A robot's wrist straddles the forearm's tip like a fork. Its shaft is fixed in the near cheek; at the far side this piece fills the space between shaft and cheek.

All distances run outward from the middle of the forearm's hub.

- Shaft: 49.98 mm across. Its thread relief begins at 94 mm, and a locknut follows.
- The bearing's inner ring ends at 42.05 mm and must be clamped by the nut through this piece.
- A lip seal for a 58 mm shaft runs on it from 44 to 52 mm.
- The far cheek, in aluminium, has a 58 mm bore from 56 to 92 mm. It must be free to slide along, so that the nut never squeezes the fork.
- Side load up to 10 kN, in a crash; clamping about 20 kN.
- Grease inside, dust outside; 300 a year.

The nut has to clamp steel only, so the sleeve must outreach the cheek. It runs from the bearing at 42.05 mm to 95 mm, 52.95 mm in all, and stands 3 mm out of the cheek's bore. That end lies over the thread relief, so the nut can always draw it tight.

Outside it is ground to 57.98 mm over its whole length. The same surface serves the seal's lip and a sliding fit in the cheek. If the far cheek took all of the 10 kN, the pressure would be 10,000 / (58 × 36) = 5 MPa, which aluminium bears easily. The bore is ground to 50 mm for the shaft.

The wall is 4 mm, and 3 mm at the chamfered ends, where 20 kN on 498 mm² gives 40 MPa. I turn it from 42CrMo4, hard enough as supplied for a slow seal. Chamfers of 1 mm at both ends lead it past the lip.

The part in CadQuery (millimetres):

```python
"""Wrist sleeve. z = 0 is its end at the bearing, 42.05 mm from the middle of the forearm's hub; +z runs outward."""

import cadquery as cq


LEAD_IN = 1
FIT = 0.04  # play of a spigot, off the shaft; its seat is finished to the plus side by the cutter's offset


class AXLE:
    """The named sizes of one piece or unit."""

    d = 50
    bearing_w = 15
    seat = 27
    stand_out = 0.05
    journal_d = 58
    sleeve_end = 95
    cones = (seat + stand_out, seat + stand_out + bearing_w)


result = (
    cq.Workplane("XY")
    .circle((AXLE.journal_d - FIT / 2) / 2)
    .extrude(AXLE.sleeve_end - AXLE.cones[1])
    .edges("%CIRCLE")
    .chamfer(LEAD_IN)
    .faces(">Z")
    .workplane()
    .hole(AXLE.d)
)
```
